This plate carries a motorised turntable on a lab bench. Datum: the turntable's axis at bench level, +Y to the back.

- The flat stage above spans x = -100..85, y = ±100 mm; bore 90 mm. Its M6 screws come down at (±75, ±75) mm and its 4 mm dowels at (0, ±80).
- A worm box reaches out to x = 110 between y = -60 and 76. In front of it a removable coupling covers x = 82 to 113, y = -78 to -108.
- The motor starts at y = -123 and hangs 1 mm below the stage's underside.
- Left and right ends each take an 18 mm tall handle with two M5 screws 122 mm apart; one handle may lift 250 N.
- Two 7 mm cables come down the bore and leave at the back.
- M6 bolts hold it to the bench from above, against 65 N m about the axis.
- 40 a year, indoors.

The plate must stay flat under the stage, hold threads and let cables out underneath. I mill it from 6061 plate, 248 × 200 × 25 mm.

- Depth stops at y = -100, short of the low-hanging motor. At 25 mm thick, the plate keeps that motor 24 mm off the bench.
- The M6 threads are 15 mm deep in 18 mm holes, leaving 7 mm below.
- Bench holes at (±110, ±86) lie outside the stage. The front right one is under the coupling, so three bolts must do: 65 / (3 × 0.14) = 155 N each if shared evenly, and about 200 N on the worst, as the three stand unevenly.
- Pockets 18 mm deep from below take out about 1 kg. Solid corners stay under the stage screws, and 10 mm ribs back the dowel holes, which would otherwise break through the 7 mm floor.
- A channel 16 × 12 mm runs from the bore to the back edge and holds both cables side by side.

The part in build123d (millimetres):

```python
"""Base plate."""

import math
from collections import namedtuple
from build123d import *

EDGE = 0.8  # chamfer on outer edges
LEAD_IN = 0.5  # chamfer on seats and spigots
PRESS = 0.006  # k5: on the diameter of a journal that a ball bearing is pressed on
NIP = 0.2  # a clamp ring meets its bearing this much before its seat; 0.04 is left with the narrowest bearing in the deepest seat
Thread = namedtuple("Thread", "pitch core clear counterbore head key")  # ISO 261, ISO 273, DIN 974, ISO 4762
METRIC = {2: Thread(0.4, 1.6, 2.4, 4.3, 3.8, 1.5), 2.5: Thread(0.45, 2.05, 2.9, 5, 4.5, 2), 3: Thread(0.5, 2.5, 3.4, 6.5, 5.5, 2.5),
          4: Thread(0.7, 3.3, 4.5, 8, 7, 3), 5: Thread(0.8, 4.2, 5.5, 10, 8.5, 4), 6: Thread(1, 5, 6.6, 11, 10, 5)}
SUNK_HEAD = 2.24  # ISO 10642: head diameter over thread diameter
DOWEL_D = 4
DOWEL_HOLE = 6.2
TEETH = 180
RIM = 0.2
TABLE_GAP = 0.5
FLAG_T, FLAG_PLAY, FLAG_SCREWS = 4, 0.4, (0, 110, 230)  # the uneven screws let the ring go on one way only
BOARD_T = 1.6
BOARD_SCREWS = 25
ROOM, ROOM_FLOOR, WIRE_HOLE = (19, 12), 6, 11  # the room for the board's parts in the motor bracket
BLOCK_SCREW_X = 15.5
BLOCK_SCREWS = 7
DSUB_X = -4.5
KNOB_DISC = 7


class Large:
    """The 200 mm stage. Z is the table's axis, from the housing's underside; the worm lies along Y, with the motor at -Y."""
    name = "Azimuth"
    half, height, corner = 100, 55, 32
    side, front_corner, rear_corner = 85, 25, 13  # the face that takes the worm carrier, and its two cut corners
    bolts, bolt_sink = 150, 38
    dowels = 160
    table_d, face_d, top, bore, ticks = 200, 190, 75, 90, 360
    grid = 25  # of the table's M6 holes
    hub_d, spigot_d, relief_d, relief_hub, relief_h = 122, 96, 186, 126, 7
    table_screw, table_screw_l, table_pcd, table_start, table_sink = 6, 20, 106, 0, 24
    cavity_d, under_d, window = 186, 127, 82
    bearing, bearing_z = (110, 135, 12), 5.5  # crossed roller bearing RB11012
    outer_ring, outer_pcd, outer_screw, outer_screw_l = (127, 162, 4), 146, 4, 12
    inner_ring, inner_pcd, inner_screw, inner_screw_l, inner_sunk = (90, 117, 4), 101, 3, 10, True
    screws = 8  # in each ring
    shoulder_d, flange_d, flange_t = 118, 140, 6
    wheel_pcd, wheel_screw, wheel_screw_l, wheel_sink = 131, 4, 12, 0
    module, face, web_d, web_h, flag_r = 1, 10, 156, 3, 84
    flag_d, board_pad, wall_cut = 176, 4.5, 12  # the field at the Hall latch is 25 mT, and turns over at 14 mT a degree
    worm_d, worm_l, worm_z, collar_d = 15, 30, 27.5, 11
    worm_bearing, far_fit = (8, 19, 6), PRESS  # 719/8 AC, face to face: each bears 1500 N of thrust, and a stall gives 720
    far, near, worm_end = 28, -40, -91  # the worm's two shoulders and its driven end, which stops short of the coupling's flexing element
    mouth, nut_d, nut_thread, nut_pins, nut_pin_d, neck_d, neck_l = -60, 20, 10, 15.5, 2, 12, 17
    carrier_x, carrier_end, carrier_corner, carrier_gap = 110, 76, 14, 0.5
    wheel_slots, wheel_slot_w, wheel_slot_z = ((72, 87.2), (56, 93)), 26, 33  # length and floor of each step
    pull_y, push_y, adjust_z, guide_y, guide_z = 54, 45, (7, 48), 25, 9
    coupling_d, coupling_l, coupling_y = 30, 30, -78.5
    motor_y, motor_w, motor_l, motor_holes, pilot_d, shaft_d, shaft_l = -123, 57, 98, 47.14, 38.1, 6.35, 24  # NEMA 23
    motor_flange = 5
    bracket_x, bracket_z, plate_t, plate_size, plate_r = (-30, 54), (0, 55), 12, (57, 55), 2
    bracket_screw, bracket_screw_l, bracket_sink, bracket_screws = 6, 20, 11, [(-19, 8), (43, 8), (-19, 47), (43, 47)]
    block_x, block_z, sight_y, sight_d, pipe_l = 9, 31, -112, 4, 20
    bracket_dowels = [(32, 8), (-8, 8)]
    knob_d, knob_hub, knob_l, knob_bore, knob_gap = 32, 18, 19, 13, 4
    rated, peak = 30, 65  # N m at the table


class Small:
    """The 100 mm stage of pitch and roll, in the same frame."""
    name = "Stage"
    half, height, corner = 49, 35, 7
    side, notch_x, notch_r = 60, 36, 5.5  # the worm's side, and the notch that holds the coupling
    bolts, bolt_sink = 84, 25
    dowels = 84
    side_holes, side_holes_z = 64, (10, 24.5)
    table_d, face_d, top, bore, ticks = 100, 92, 48, 30, 180
    grid, small_holes = 12.5, 35  # of the table's M4 holes, and the square of its M3 holes
    hub_d, spigot_d = 72, 38
    table_screw, table_screw_l, table_pcd, table_start, table_sink = 4, 14, 63, 45, 4.4  # DIN 974: the heads lie under the mounting face
    cavity_d, under_d = 93, 58
    bearing, bearing_z = (40, 65, 10), 6  # crossed roller bearing RB4010
    outer_ring, outer_pcd, outer_screw, outer_screw_l = (58, 85, 3), 73, 3, 8
    inner_ring, inner_pcd, inner_screw, inner_screw_l, inner_sunk = (30.4, 47, 3), 35.2, 2.5, 8, False
    screws = 6  # in each ring
    shoulder_d, flange_d, flange_t = 48, 72, 5.5
    wheel_pcd, wheel_screw, wheel_screw_l, wheel_sink = 60, 3, 8, 3.2
    module, face, web_d, web_h, flag_r = 0.5, 7, 72, 1, 40
    flag_d, board_pad, wall_cut = 87, 0, 7  # the field at the Hall latch is 65 mT, and turns over at 37 mT a degree
    worm_d, worm_l, worm_z, collar_d = 10, 16, 25, 7.4
    worm_bearing, far_fit = (5, 13, 4), -0.004  # 719/5 AC, face to face: each bears 900 N of thrust, and a stall gives 490
    far, near, worm_end = 21, -21, -47
    mouth, nut_d, nut_thread, nut_pins, nut_pin_d, neck_d, neck_l = -33, 14, 5, 9.2, 1.5, 0, 0
    sleeve_d, sleeve_end, eccentric, spanner_slot = 17, 34, 0.3, (3, 1.5)  # with the drive off, 8 degrees of turn close the mesh, and at 25 the thread bottoms
    lock_y, lock_groove = 30, (15, 4.15)  # the lock screw bears in a groove of the sleeve's solid end; its key passes beside the crossbar
    coupling_d, coupling_l, coupling_y = 25, 24, -36
    motor_y, motor_w, motor_l, motor_holes, pilot_d, shaft_d, shaft_l = -67, 42.3, 56, 31, 22, 5, 18  # NEMA 17
    motor_cap = 8.5
    bracket_x, bracket_z, plate_t, plate_size, plate_r = (-28, 28), (6, 34), 4.5, (42, 42), 4
    bracket_screw, bracket_screw_l, bracket_sink, bracket_screws = 4, 16, 10, [(-21, 12), (21, 12)]
    block_x, block_z, sight_y, sight_d, pipe_l = 0, 25, -53.5, 2.5, 5.5
    bracket_dowels = [(13, 11), (-13, 11)]
    knob_d, knob_hub, knob_l, knob_bore, knob_gap = 24, 13, 14, 14, 1
    rated, peak = 8, 22  # N m at the table


for s in (Large, Small):
    s.wheel_d = TEETH * s.module
    s.centres = (s.wheel_d + s.worm_d) / 2
    s.rim_d = s.wheel_d + 2 * (1 + RIM) * s.module
    s.throat_r = s.worm_d / 2 - s.module
    s.lead = math.pi * s.module
    s.lead_angle = math.degrees(math.atan(s.module / s.worm_d))  # under 5 degrees: the worm holds without power
    s.bearing_top = s.bearing_z + s.bearing[2]
    s.floor = s.bearing_top - NIP
    s.wheel_top = s.worm_z + s.face / 2
    s.flange_top = s.wheel_top + s.flange_t
    s.rim_z = s.height + TABLE_GAP
    s.nut_y = s.near - s.worm_bearing[2]
    s.nut_l = s.nut_y - s.mouth
    s.seat_depth = s.far + s.worm_bearing[2] - s.mouth
    s.ring_relief = s.worm_bearing[1] - 2  # shoulders bear on the outer rings only
    s.bracket_t = -s.motor_y - s.half
    s.nut_nose = s.worm_bearing[1] - 0.4
    s.board_y = s.board_pad - s.half
    s.flag = (s.flange_d + FLAG_PLAY, s.flag_d, FLAG_T)
    s.flag_angle = math.degrees(math.atan2(s.board_y + BOARD_T, s.block_x))  # the strips' seam faces the Hall latch at home
    s.journal, s.far_journal = s.worm_bearing[0] + PRESS, s.worm_bearing[0] + s.far_fit
    s.dowel_points = [(x, -s.half, z) for x, z in s.bracket_dowels]
    s.bracket_slot = (s.dowel_points[1], "+X", "+Y")
    s.dowel_slot = ((0, -s.dowels / 2, 0), "+Y", "+Z")
    s.flat = s.shaft_d / 2 - 0.5
BASE_L, BASE_W, BASE_T, BASE_R, BASE_BORE, BENCH_HOLES, BENCH_SINK = 248, 200, 25, 14, 90, (220, 172), (13, 9)
BASE_POCKET, BASE_POCKET_H, BASE_POCKET_R, BASE_HUB, BASE_RIB, BASE_PAD = (212, 180), 18, 10, 110, 10, 62
CABLE_WAY_X, CABLE_WAY_W, CABLE_WAY_H = 24, 16, 12  # under the base, from its bore to the back
HANDLE_L = 138
HANDLE_T = 18
HANDLE_POST = 16
YOKE_DOWELS = 130
WAYS = {"+X": (1, 0, 0), "-X": (-1, 0, 0), "+Y": (0, 1, 0), "-Y": (0, -1, 0), "+Z": (0, 0, 1), "-Z": (0, 0, -1)}
Holes = namedtuple("Holes", "way points d depth through tap thread head sink cone reamed", defaults=(False, 0, 0, 0, 0, False, False))


def tapped(way, points, m, thread, through=False):
    """Blind holes are drilled three pitches deeper than their thread."""
    return Holes(way, points, METRIC[m].core, thread + (0 if through else 3 * METRIC[m].pitch), through, m, thread)


def cleared(way, points, m, depth, sink=0):
    return Holes(way, points, METRIC[m].clear, depth, True, head=METRIC[m].counterbore if sink else 0, sink=sink)


def countersunk(way, points, m, depth):
    return Holes(way, points, METRIC[m].clear, depth, True, head=SUNK_HEAD * m, cone=True)


def dowelled(way, points):
    return Holes(way, points, DOWEL_D, DOWEL_HOLE, reamed=True)


def polar(r, angle):
    return r * math.cos(math.radians(angle)), r * math.sin(math.radians(angle))


def circle_of(count, pcd, z, start=0):
    return [(*polar(pcd / 2, start + 360 * k / count), z) for k in range(count)]


def corners(length, width, z):
    return [(i * length / 2, j * width / 2, z) for i, j in ((1, 1), (-1, 1), (-1, -1), (1, -1))]


def all_round(points, z):
    """The points, repeated every quarter turn."""
    return [(x * c - y * n, x * n + y * c, z) for c, n in ((1, 0), (0, 1), (-1, 0), (0, -1)) for x, y in points]


def adjusters(x, y):
    return [(x, j * y, z) for z in Large.adjust_z for j in (-1, 1)]


for s in (Large, Small):
    s.housing_holes = {
        "clamp ring": tapped("+Z", circle_of(s.screws, s.outer_pcd, s.floor), s.outer_screw, s.outer_screw_l - s.outer_ring[2] + 2),
        "motor bracket": tapped("-Y", [(x, -s.half, z) for x, z in s.bracket_screws], s.bracket_screw, s.bracket_screw + 6),
        "bracket dowels": dowelled("-Y", s.dowel_points[:1])}
    s.spindle_holes = {
        "wheel": cleared("+Z", circle_of(s.screws, s.wheel_pcd, s.flange_top), s.wheel_screw, s.flange_t, s.wheel_sink),
        "table": tapped("+Z", circle_of(4, s.table_pcd, s.flange_top, s.table_start), s.table_screw, *((10, False) if s is Large else (s.flange_t, True))),
        "clamp ring": tapped("-Z", circle_of(s.screws, s.inner_pcd, s.bearing_z + NIP), s.inner_screw, 7)}
    s.wheel_holes = {
        "spindle": tapped("+Z", circle_of(s.screws, s.wheel_pcd, s.face / 2), s.wheel_screw, s.face - s.web_h, True),
        "flag": tapped("+Z", [(*polar(s.flag_r, s.flag_angle + turn), s.face / 2) for turn in FLAG_SCREWS], 2, s.face, True)}
    s.outer_ring_holes = {"housing": countersunk("+Z", circle_of(s.screws, s.outer_pcd, s.outer_ring[2]), s.outer_screw, s.outer_ring[2])}
    s.inner_ring_holes = {"spindle": (countersunk if s.inner_sunk else cleared)("+Z", circle_of(s.screws, s.inner_pcd, s.inner_ring[2]), s.inner_screw, s.inner_ring[2])}
    s.table_holes = {"spindle": cleared("+Z", circle_of(4, s.table_pcd, s.top, s.table_start), s.table_screw, s.top - s.flange_top, s.table_sink)}
    s.flag_holes = {"wheel": cleared("+Z", [(*polar(s.flag_r, turn), FLAG_T) for turn in FLAG_SCREWS], 2, FLAG_T)}
    s.nut_holes = {"pin spanner": Holes("-Z", circle_of(2, s.nut_pins, 0), s.nut_pin_d, 2.5)}
    s.motor_points = [(s.centres + x, s.motor_y + s.plate_t, s.worm_z + z) for x, z, _ in corners(s.motor_holes, s.motor_holes, 0)]
    s.bracket_holes = {
        "housing": cleared("-Y", [(x, s.motor_y, z) for x, z in s.bracket_screws], s.bracket_screw, s.bracket_t, s.bracket_sink),
        "motor": tapped("+Y", s.motor_points, 4, s.plate_t, True) if s is Large else countersunk("+Y", s.motor_points, 3, s.plate_t),
        "connector block": tapped("-Y", [(s.block_x + BLOCK_SCREW_X, s.motor_y, s.block_z + j * BLOCK_SCREWS / 2) for j in (-1, 1)], 2.5, 6),
        "sensor board": tapped("+Y", [(s.block_x + i * BOARD_SCREWS / 2, s.board_y, s.block_z) for i in (-1, 1)], 2.5, 5.5),
        "housing dowels": dowelled("+Y", s.dowel_points),
        "sensor leads": Holes("-Y", [(s.block_x + DSUB_X / 2, s.motor_y, s.block_z)], WIRE_HOLE, ROOM_FLOOR, True),
        "home lamp": Holes("+Z", [(s.block_x, s.sight_y, s.bracket_z[1])], s.sight_d, s.bracket_z[1] - s.block_z - ROOM[1] / 2, True)}
    s.knob_holes = {"set screw": tapped("+X", [(s.knob_hub / 2, 0, (KNOB_DISC - s.knob_l) / 2)], 3, s.knob_hub / 2 - s.flat, True)}
YOKE_RING = [(2 * Large.grid, -Large.grid), (2 * Large.grid, Large.grid)]
Large.housing_holes |= {
    "base plate": cleared("+Z", corners(Large.bolts, Large.bolts, Large.height), 6, Large.height, Large.bolt_sink),
    "carrier": tapped("+X", adjusters(Large.side, Large.pull_y), 4, 12),
    "carrier guides": dowelled("+X", [(Large.side, j * Large.guide_y, Large.guide_z) for j in (-1, 1)]),
    "base dowels": dowelled("-Z", circle_of(1, Large.dowels, 0, 90))}
Large.table_holes |= {
    "yoke plate": tapped("+Z", all_round(YOKE_RING, Large.top), 6, 13.5),
    "mounting grid": tapped("+Z", all_round([(i * Large.grid, j * Large.grid) for i, j in ((3, -1), (3, 0), (3, 1), (2, 1.5), (1.5, 1.5), (2, 2), (1.5, 2))], Large.top), 6, 6),
    "yoke dowels": dowelled("+Z", circle_of(2, YOKE_DOWELS, Large.top))}
Small.housing_holes |= {
    "adapter plate": cleared("+Z", corners(Small.bolts, Small.bolts, Small.height)[:3], 5, Small.height, Small.bolt_sink),
    "side mounting": tapped("+Y", [(i * Small.side_holes / 2, Small.half, z) for z in Small.side_holes_z for i in (-1, 1)], 4, 7),
    "sleeve lock": tapped("-Z", [(Small.centres, Small.lock_y, 0)], 4, Small.worm_z - Small.sleeve_d / 2, True)._replace(head=5, sink=6),
    "adapter dowels": dowelled("-Z", circle_of(1, Small.dowels, 0, 90))}
Small.table_holes |= {
    "payload M4": tapped("+Z", all_round([(2 * Small.grid, j * Small.grid) for j in (-1, 0, 1)], Small.top), 4, 9.5),
    "payload M3": tapped("+Z", corners(Small.small_holes, Small.small_holes, Small.top), 3, 6)}
HANDLE_SCREWS = HANDLE_L - HANDLE_POST
BASE_HOLES = {
    "bench": cleared("+Z", corners(*BENCH_HOLES, BASE_T), 6, BASE_T, BENCH_SINK[1])._replace(head=BENCH_SINK[0]),  # three bolts do; the fourth goes in with the azimuth drive off
    "housing": tapped("+Z", corners(Large.bolts, Large.bolts, BASE_T), 6, 15),
    "housing dowels": dowelled("+Z", circle_of(2, Large.dowels, BASE_T, 90)),
    **{f"{side} handle": tapped(way, [(i * BASE_L / 2, j * HANDLE_SCREWS / 2, BASE_T - HANDLE_T / 2) for j in (-1, 1)], 5, 12) for side, way, i in (("right", "+X", 1), ("left", "-X", -1))}}


def half_section(outline):
    """The (radius, z) corners of a turned outline, with its chamfers cut."""
    points, section = [Vector(p[0] / 2, p[1]) for p in outline], []
    for k, here in enumerate(points):
        beside = (points[k - 1], points[(k + 1) % len(points)])
        section += [here + (other - here).normalized() * outline[k][2] for other in beside] if len(outline[k]) == 3 else [here]
    return [(p.X, p.Y) for p in section]


def turned(outline):
    with BuildSketch(Plane.XZ) as section:
        Polygon(*half_section(outline), align=None)
    return section.sketch


def drill(patterns):
    """Cuts hole patterns into the part being built."""
    for h in patterns.values():
        with Locations(*[Plane(p, z_dir=WAYS[h.way]) for p in h.points]):
            if h.cone:
                CounterSinkHole(h.d / 2, h.head / 2, h.depth, 90)
            elif h.head:
                CounterBoreHole(h.d / 2, h.head / 2, h.sink, h.depth)
            else:
                Hole(h.d / 2, h.depth)
            if h.tap:
                Hole(h.tap / 2, h.thread)
            if h.reamed:
                Hole(h.d / 2 - 0.1, h.depth + 1)


def bore(d, top, bottom, lead_ins=(True, False)):
    """Cuts a bore about Z, with a lead-in at its top, its bottom or both."""
    upper = [(d, top - LEAD_IN), (d + 2 * LEAD_IN, top)] if lead_ins[0] else [(d, top)]
    lower = [(d + 2 * LEAD_IN, bottom), (d, bottom + LEAD_IN)] if lead_ins[1] else [(d, bottom)]
    revolve(turned([(0, bottom), *lower, *upper, (0, top)]), Axis.Z, mode=Mode.SUBTRACT)


def rims(part, axis=Axis.Z):
    """The edges of a plate's two faces."""
    levels = part.edges().group_by(axis)
    return levels[0] + levels[-1]


def rounded_plan(length, width, radius, at=(0, 0)):
    with BuildSketch() as plan:
        with Locations(at):
            RectangleRounded(length, width, radius)
    return plan.sketch


def base_pockets():
    with BuildSketch() as plan:
        Rectangle(BASE_POCKET[0], 2 * BASE_PAD)
        Rectangle(2 * BASE_PAD, BASE_POCKET[1])
        Circle(BASE_HUB / 2, mode=Mode.SUBTRACT)
        Rectangle(BASE_L, BASE_RIB, mode=Mode.SUBTRACT)
        Rectangle(BASE_RIB, BASE_W, mode=Mode.SUBTRACT)
        fillet(plan.vertices(), BASE_POCKET_R)
    return plan.sketch


with BuildPart() as plate:
    extrude(rounded_plan(BASE_L, BASE_W, BASE_R), BASE_T)
    chamfer(rims(plate), EDGE)
    extrude(base_pockets(), BASE_POCKET_H, mode=Mode.SUBTRACT)
    bore(BASE_BORE, BASE_T, 0, (True, True))
    with Locations((CABLE_WAY_X, 0, 0)):
        Box(CABLE_WAY_W, BASE_W, CABLE_WAY_H, align=(Align.CENTER, Align.MIN, Align.MIN), mode=Mode.SUBTRACT)
    drill(BASE_HOLES)

result = plate.part
```
